- The fixed axle on which a reel handle's knob spins.
- Datum: outer face of the 3.5 mm aluminium arm, with a reamed 5 mm hole. At most 2 mm of room behind the arm.
- Two ball bearings, 5 x 8 x 2.5 mm, with inner rings 6 mm outside; lower faces at 2.7 and 22.7 mm.
- A 0.2 mm shim, 6 mm across, lies under the lower bearing.
- An M3 x 6 screw with a 5.6 mm head retains the upper bearing, leaving 0.1 mm end play. It is undone for servicing, and the axle must not turn with it.
- The knob's turning foot, 10 mm across, is 2.7 mm above the arm.
- Load: 60 N sideways at 25.1 mm, with no permanent bend.
- Salt water and grease. 30,000 a year.

Bending decides the post. At the bearing shoulder, 2.5 mm up, 60 N has a lever of 22.6 mm, so a 4.98 mm post carries 60 × 22.6 / 12.1 = 112 MPa; at the arm the stud carries 60 × 25.1 / 12.3 = 122 MPa. That suits turned 316 stainless steel, which also stands salt and can be rolled over.

The post is plain from shoulder to tip, a slip fit in both bearings. It ends at 25.3 mm, 0.1 mm above the upper bearing, so the screw clamps on the tip and leaves the end play. The shoulder is 5.8 mm across and touches only the shim, clear of the outer ring.

Below it a 10 x 2 mm collar spreads the load on the arm and backs the stud during staking; it clears the knob by 0.7 mm. The stud is knurled to 5.1 mm against turning, and its hollow end rolls into a rim 0.7 mm high.

CAD program (OpenSCAD, mm):

```openscad
/*
Spindle. Collar, a shoulder for the inner ring, and a plain post tapped for the knob screw; origin on its seat.
*/

$fn = 96;

ARM_T = 3.5;
EYE_HOLE = 5;
KNURL_D = EYE_HOLE + 0.1;  // straight knurl
KNURL_L = 2.8;
TUBE_D = 4.9;
TUBE_BORE = 3.5;
TUBE_DEPTH = 0.5;  // the hollow begins inside the arm
STAKE_D = 6.6;
STAKE_H = 0.7;
STAKE_R = 0.5;
BEARING_BORE = 5;
BEARING_W = 2.5;
BEARING_SPAN = 20;  // the upper bearing lies in the knob's widest part
POST_D = BEARING_BORE - 0.02;
COLLAR_D = 10;  // backs the stud while it is pressed in and staked
COLLAR_H = 2;
SHOULDER_D = 5.8;
SHOULDER_H = 2.5;
SHIM_T = 0.2;
END_PLAY = 0.1;
SCREW_D = 3;
SCREW_TAP_DEPTH = 7;
SCREW_DRILL = 2.5;
SCREW_DRILL_DEPTH = 8.5;
CENTRE_D = 3.6;
CENTRE_ANGLE = 60;
CORE_Z = SHOULDER_H + SHIM_T;
SPINDLE_H = CORE_Z + BEARING_SPAN + BEARING_W + END_PLAY;
EDGE = 0.2;  // chamfer on turned ends and drilled mouths
EPS = 0.01;

staked = true;

// Half section of the rolled rim, rounded at both lower corners.
module rim_profile() {
    inner = TUBE_BORE / 2;
    outer = STAKE_D / 2;
    arc_z = -ARM_T - STAKE_H + STAKE_R;
    step = 360 / $fn;
    polygon(concat(
        [[inner, -ARM_T]],
        [for (a = [180 : step : 270]) [inner + STAKE_R + STAKE_R * cos(a), arc_z + STAKE_R * sin(a)]],
        [for (a = [270 : step : 360]) [outer - STAKE_R + STAKE_R * cos(a), arc_z + STAKE_R * sin(a)]],
        [[outer, -ARM_T]]
    ));
}

// A knurled shank with a hollow end: rolled over behind the arm, or before staking a straight tube of the same volume.
module stud(staked = true) {
    rim_volume = PI * (pow(STAKE_D, 2) - pow(TUBE_BORE, 2)) / 4 * STAKE_H
        - PI * (1 - PI / 4) * pow(STAKE_R, 2) * (STAKE_D + TUBE_BORE);
    tail = staked ? 0 : rim_volume / (PI * (pow(TUBE_D, 2) - pow(TUBE_BORE, 2)) / 4);

    rotate_extrude() {
        polygon([
            [0, EPS],
            [0, TUBE_DEPTH - ARM_T],
            [TUBE_BORE / 2, TUBE_DEPTH - ARM_T],
            [TUBE_BORE / 2, -ARM_T - tail],
            [TUBE_D / 2, -ARM_T - tail],
            [TUBE_D / 2, -KNURL_L - 2 * EDGE],
            [KNURL_D / 2, -KNURL_L],
            [KNURL_D / 2, EPS]
        ]);
        if (staked) rim_profile();
    }
}

// A cylinder with its top edge chamfered.
module turned(d, h) {
    rotate_extrude()
        polygon([[0, 0], [d / 2, 0], [d / 2, h - EDGE], [d / 2 - EDGE, h], [0, h]]);
}

// Tapped hole with its drilled end and centre countersink, going down from z = 0.
module screw_hole() {
    centre_h = CENTRE_D / 2 / tan(CENTRE_ANGLE / 2);
    translate([0, 0, -SCREW_DRILL_DEPTH])
        cylinder(d = SCREW_DRILL, h = SCREW_DRILL_DEPTH + EPS);
    translate([0, 0, -SCREW_TAP_DEPTH])
        cylinder(d = SCREW_D, h = SCREW_TAP_DEPTH + EPS);
    translate([0, 0, -centre_h])
        cylinder(r1 = 0, r2 = CENTRE_D / 2 + EPS * tan(CENTRE_ANGLE / 2), h = centre_h + EPS);
}

module spindle() {
    difference() {
        union() {
            turned(COLLAR_D, COLLAR_H);
            turned(POST_D, SPINDLE_H);
            cylinder(d = SHOULDER_D, h = SHOULDER_H);
        }
        translate([0, 0, SPINDLE_H]) screw_hole();
    }
    stud(staked);
}

spindle();
```
